Background: in a robot's forearm this shaft drives the tool's rotation, from a spur gear behind the elbow to a bevel gear in the wrist. It runs inside a hollow shaft.

From the rear end, in mm:
- 0 to 11: ball bearing, bore 20, in which the shaft floats
- 15 to 35: spur gear, bore 20, to be kept from sliding off rearward
- 36 to 40 and 1,364 to 1,368: needle thrust bearings on the ends of the hollow shaft; with shims between them and the gears, they hold the shaft lengthwise
- 66 to 82, 1,297 to 1,313 and 1,347 to 1,363: needle bearings that run directly on the shaft, 20 mm inside
- 690 to 714: plain bush, bore 20.06
- 1,369 to 1,392: bevel gear, bore 20

Both gears take keys 6 × 6 × 18. Torque peaks at 54 N m, and the speed is about 2,000 rpm both ways. A 70:1 reducer follows. Seals run beside the needle bearings. 600 a year.

Needles without an inner ring need a hard, round track, so I start from hardened and ground h6 shafting. Bought at 20 mm, it needs no turning over its length: it is sawn to 1,392 mm and its ends are chamfered.

At 54 N m the torsion is about 34 MPa, and near 38 over the section that the keyseats leave. At the keyseats' corners it peaks at about three times the 34, some 100 MPa. They lie below the hard skin, but the softer core, with a tensile strength of at least 600 MPa, bears about a quarter of that in reversed torsion, some 150 MPa. The shaft winds up by some 3.3° between the gears at peak torque, but behind the 70:1 reducer that is under 0.05° at the tool.

Whirling is the real danger. Over the 1.23 m between the end bearings the shaft would reach its critical speed at about 1,600 rpm. The middle bush halves the span and lifts that well above 2,000.

Two keyseats, 3.5 mm deep, lie on the same side and are milled in one clamping. One groove of 19 mm behind the spur gear takes a circlip. The bevel end has none, as that gear is bonded on.

The part in build123d (millimetres):

```python
"""J6 shaft, which turns the tool. Its rear end lies at z = -161, and z runs toward the wrist."""

from collections import namedtuple
from functools import cache
from math import cos, radians, sin, tan
from build123d import *

FOREARM_LENGTH = 1250
HERE = Location()
NEAR = Rot(90, 0, 0)


def up(z):
    return Pos(0, 0, z)


def polar(radius, angle):
    return radius * cos(radians(angle)), radius * sin(radians(angle))


def bolt_circle(d, count, first=0):
    return tuple(polar(d / 2, first + 360 * k / count) for k in range(count))


STOCK = 3
LEAD_IN = 1
EDGE = 0.5
SLIP = 0.04
CORD, GROOVE_WIDTH, GROOVE_DEPTH = 3, 4, 2.4  # O-rings and their grooves: squeezed by a fifth
PITCH = {3: 0.5, 4: 0.7, 5: 0.8, 6: 1, 8: 1.25, 10: 1.5, 12: 1.75, 16: 2, 20: 1.5}  # M20 is the fine thread of cable entries
TAP_DRILL = {3: 2.5, 4: 3.3, 5: 4.2, 6: 5, 8: 6.8, 10: 8.5, 12: 10.2, 16: 14, 20: 18.5}
Seat = namedtuple("Seat", "at d depth cored", defaults=(0,))  # a bore with a lead-in; cored: what is open before it is cut
Facing = namedtuple("Facing", "at outer inner height spigot", defaults=(STOCK, False))  # a ring cut down to "at"; spigot: its inner wall is a pilot
Rim = namedtuple("Rim", "at d size inside", defaults=(LEAD_IN, False))  # a round edge of the face "at", broken; on a cast wall by more than its skin strays
Groove = namedtuple("Groove", "at bore")  # in a face, for an O-ring of that bore
Key = namedtuple("Key", "width height length sunk hub")  # DIN 6885: depth in the shaft and in the hub
KEY = Key(6, 6, 18, 3.5, 2.8)
LOW_KEY = Key(6, 4, 18, 2.5, 1.8)
Clip = namedtuple("Clip", "thickness band groove width")  # by shaft; the last two are its groove's
CLIPS = {20: Clip(1.2, 2.6, 19, 1.3), 35: Clip(0.8, 2.5, 34, 0.9), 55: Clip(0.8, 4, 54, 0.9)}  # DIN 471 on bars; on the tubes light rings, whose grooves are shallow
NEEDLE_SEAL = 4  # width of the G sealing ring that has a needle bearing's diameters
Reducer = namedtuple("Reducer", "pilot pilot_length flange flange_length body body_length carrier height bore case_bolts case_thread carrier_bolts carrier_thread ratio kg ways")
Ways = namedtuple("Ways", "d circle first")
ROLL_REDUCER = Reducer(220, 8, 276, 32, 232, 77, 195, 85, 76, bolt_circle(254, 16, 11.25), 10, bolt_circle(165, 12, 15), 10, 113, (9, 12, 1.4), Ways(16, 124, 60))
ROOT_FACE = 25
ROOT_T = 25
ELBOW_MESH = (2, 54, 36, 20)
Train = namedtuple("Train", "angle sockets gear_z d bore start end")  # the motor's place and turn, the gear's rear face, the shaft and its ends
TRAINS = {"J4": Train(0, 180, -86, 55, 42, -93, 955), "J5": Train(120, 0, -116, 35, 26, -121, 1203), "J6": Train(240, 180, -146, 20, 0, -161, 1231)}
NEEDLE_DEPTH, SEAT_STEP = 42, 0.5  # how deep a needle bearing lies in each end of a tube; behind it its seal stands on this step
NEEDLE_PAIR = 67, 17  # how deep two of them lie in the J5 tube's front end, where they carry the J6 shaft's mitre gear
ROLL_SEAT = 908
NECK_SEAT = ROLL_SEAT + ROLL_REDUCER.height - FOREARM_LENGTH
CARTRIDGE_BEARING = NECK_SEAT + 10  # behind it a seal parts the J4 reducer's grease from the wrist's


def outline(points):
    """A face in XY through points; a third number rounds that corner."""
    with BuildSketch() as sketch:
        Polygon(*[p[:2] for p in points], align=None)
        for x, y, *radius in points:
            if radius:
                fillet(sketch.vertices().sort_by_distance((x, y, 0))[0], radius[0])
    return sketch.face()


def spin(points, at=HERE, mode=Mode.ADD):
    """Revolves an outline of (radius, z) about the z of at."""
    revolve(at * NEAR * outline(points), Axis.Z.located(at), mode=mode)


def rod(d, z0, z1, at=HERE, mode=Mode.ADD, bore=0):
    spin([(bore / 2, z0), (d / 2, z0), (d / 2, z1), (bore / 2, z1)], at, mode)


def prism(face, z0, z1, at=HERE, mode=Mode.ADD):
    extrude(at * up(z0) * face, z1 - z0, dir=Plane(at).z_dir, mode=mode)


def stepped(start, *steps, edge=EDGE, inside=False):
    """A turned contour of (radius, z) through steps of (diameter, end), with its standing edges chamfered."""
    way, points = -1 if inside else 1, []
    for k, (d, end) in enumerate(steps):
        r = d / 2
        proud = [d > 0 and (j in (-1, len(steps)) or way * (d - steps[j][0]) > 2 * edge and steps[j][0] > 0) for j in (k - 1, k + 1)]
        points += [(r - way * edge, start), (r, start + edge)] if proud[0] else [(r, start)]
        points += [(r, end - edge), (r - way * edge, end)] if proud[1] else [(r, end)]
        start = end
    return points


def turn(outside, inside=None):
    spin(outside + (inside or [(0, outside[0][1]), (0, outside[-1][1])])[::-1])


def drill_depth(holes):
    return holes.bore or holes.depth + (2 if holes.kind == "reamed" else 3 * PITCH[holes.d])


def cut_outline(f):
    """Half the section of what a facing, a groove, a broken rim, a seat or a hole takes away."""
    if isinstance(f, Facing):
        r, top = f.inner / 2, f.height + 1
        lead = [(r - LEAD_IN, top), (r - LEAD_IN, f.height - STOCK), (r, f.height - STOCK - LEAD_IN)] if f.spigot else [(r, top)]
        return [(r, 0), (f.outer / 2, 0), (f.outer / 2, top), *lead]
    if isinstance(f, Groove):
        inner, outer = ((f.bore + CORD + way * GROOVE_WIDTH) / 2 for way in (-1, 1))
        return [(inner, -GROOVE_DEPTH), (outer, -GROOVE_DEPTH), (outer, 0), (inner, 0)]
    r = f.d / 2
    if isinstance(f, Rim):
        out = -f.size if f.inside else f.size
        return [(r - out, 0), (r + out, -2 * f.size), (r + out, 0)]
    if isinstance(f, Seat):
        return [(0, -f.depth), (r, -f.depth), (r, -LEAD_IN), (r + LEAD_IN, 0), (0, 0)]
    mouth = [(f.sink[0] / 2, 0), (f.sink[0] / 2, -f.sink[1]), (r, -f.sink[1])] if f.sink else [(r, 0)]
    floor = [(0, -f.depth)]
    if f.kind in ("blind", "port", "reamed"):
        core = r - 0.1 if f.kind == "reamed" else TAP_DRILL[f.d] / 2
        floor = [(core, -f.depth), (core, -drill_depth(f)), (0, -drill_depth(f) - core / tan(radians(59)))]
    return [(0, 0), *mouth, (r, -f.depth), *floor]


def machine(*features):
    """Cuts facings, grooves, seats and holes."""
    cuts = []
    for f in features:
        cut = Solid.revolve(NEAR * outline(cut_outline(f)), 360, Axis.Z)
        cuts += [f.at * Pos(*spot) * cut for spot in getattr(f, "spots", [(0, 0)])]
    add(cuts, mode=Mode.SUBTRACT)


def key_outline(key):
    with BuildSketch() as sketch:
        SlotOverall(key.length, key.width)
    return sketch.face()


def key_at(d, z):
    """The place of a key on the +x side of a shaft."""
    return Pos(d / 2, 0, z) * Rot(0, 90, 0)


def keyseat(key, d, z):
    prism(key_outline(key), -key.sunk, 1, key_at(d, z), Mode.SUBTRACT)


def clip_grooves(d, starts):
    for z in starts:
        rod(d + 1, z, z + CLIPS[d].width, mode=Mode.SUBTRACT, bore=CLIPS[d].groove)


def shaft_keys(axis):
    train = TRAINS[axis]
    return [(LOW_KEY if train.bore else KEY, train.d, z) for z in (train.gear_z + ELBOW_MESH[3] / 2, train.end - 11)]


def shaft_contour(axis):
    """All are h6 shafting. The J4 tube's rear end is eased to f6, so that the wrist slides into the forearm by hand."""
    train = TRAINS[axis]
    return stepped(train.start, *[(train.d - SLIP, ROOT_FACE + ROOT_T)] * (axis == "J4"), (train.d, train.end))


def needle_depths(axis):
    """Of the bearings in a tube's rear end and in its front end, the deepest first."""
    return (NEEDLE_DEPTH,), NEEDLE_PAIR if axis == "J5" else (NEEDLE_DEPTH,)


def needle_seats(axis):
    train, (rear, front) = TRAINS[axis], (depths[0] + NEEDLE_SEAL for depths in needle_depths(axis))
    return [(train.start, train.start + rear), (train.end - front, train.end)] if train.bore else []


def shaft_clips(axis):
    """Where the grooves start: behind the gear, before it, and behind the bevel cartridge's bearings."""
    train, width = TRAINS[axis], CLIPS[TRAINS[axis].d].width
    return (train.gear_z - width, train.gear_z + ELBOW_MESH[3], FOREARM_LENGTH + CARTRIDGE_BEARING - width)[:{"J4": 2, "J5": 3, "J6": 1}[axis]]


def drive_shaft(axis, *holes):
    train = TRAINS[axis]
    with BuildPart() as part:
        turn(shaft_contour(axis), [(max(train.bore / 2 - SEAT_STEP, 0), z) for z in (train.start, train.end)])
        for z0, z1 in needle_seats(axis):
            rod(train.bore, z0, z1, mode=Mode.SUBTRACT)
        for key in shaft_keys(axis):
            keyseat(*key)
        clip_grooves(train.d, shaft_clips(axis))
        machine(*holes)
    return part.part


@cache
def make_j6_shaft():
    return drive_shaft("J6")


result = make_j6_shaft()
```
